Please design the bracket that holds a drone's satellite antenna. It sits on a horizontal 40 mm aluminium arm tube and must carry an upright 6 mm steel mast beside the tube. The mast's foot has an M6 thread 15 mm long, and a 10 mm hexagon nut locks it from above. Antenna and mast weigh about 75 g, and the antenna's base is 95 mm above the tube's axis; a 3 g landing makes that about 2 N.

Along the tube there are 40 mm free, between a rubber collar and a hinge socket. The bracket can be slid on from the tube's end before the arm is built in. The antenna holds a compass, so its heading has to be set once and then stay put. Don't drill the tube here. 1,000 a year, outdoors.

With no hole allowed in the tube, it has to be a friction clamp, and since it can slide on from the end, one split ring is enough. At 1,000 a year I cut the whole outline from 12 mm 6061-T6 plate by laser, which needs no die, then drill and tap the ears in a jig.

The ring is 3 mm thick round the 40 mm bore and ends in two ears with a 3 mm slit. An M4 screw from below, 28 mm from the tube's axis, passes the lower ear and threads into the upper one to draw the slit shut. The mast screws into the upper ear at 36 mm. That spacing keeps its lock nut just clear of the M4 thread.

The upper ear gives the mast 6.5 mm of M6 thread, ample for 2 N. The 5 mm hole in the lower ear is the tapping drill's way through.

The part in CadQuery (millimetres):

```python
"""Mast clamp. A screw from below draws the slit shut; the mast screws into the upper ear."""

import cadquery as cq

TUBE_D = 40
CLEAR = {3: 3.4, 4: 4.5, 5: 5.5, 6: 6.6}
PITCH = {3: 0.5, 4: 0.7, 5: 0.8, 6: 1, 10: 1.5}
MAST_Y = 36
MAST_D = 6
MAST_CLAMP_L = 12
MAST_EAR = 8
MAST_SLIT = 3
MAST_SCREW_Y = 28


def peg(x, y, d, z0, z1):
    return cq.Workplane("XY", origin=(x, y, z0)).circle(d / 2).extrude(z1 - z0)


clamp = (
    cq.Workplane("YZ")
    .circle(TUBE_D / 2 + 3)
    .extrude(MAST_CLAMP_L / 2, both=True)
    .union(cq.Workplane("XY").box(MAST_CLAMP_L, MAST_Y + 6, 2 * MAST_EAR).translate((0, MAST_Y / 2 + 3, 0)))
    .cut(cq.Workplane("YZ").circle(TUBE_D / 2).extrude(MAST_CLAMP_L, both=True))
    .cut(cq.Workplane("XY").box(2 * MAST_CLAMP_L, MAST_Y, MAST_SLIT).translate((0, MAST_Y, 0)))
    .edges("|X")
    .filter(lambda e: abs(e.Center().z) > 6)
    .fillet(3.2)
)

clamp = (
    clamp.cut(peg(0, MAST_SCREW_Y, CLEAR[4], 0, -MAST_EAR))
    .cut(peg(0, MAST_SCREW_Y, 4, 0, MAST_EAR))
    .cut(peg(0, MAST_Y, MAST_D, 0, MAST_EAR))
    .cut(peg(0, MAST_Y, MAST_D - PITCH[MAST_D], 0, -MAST_EAR))
)

result = clamp
```
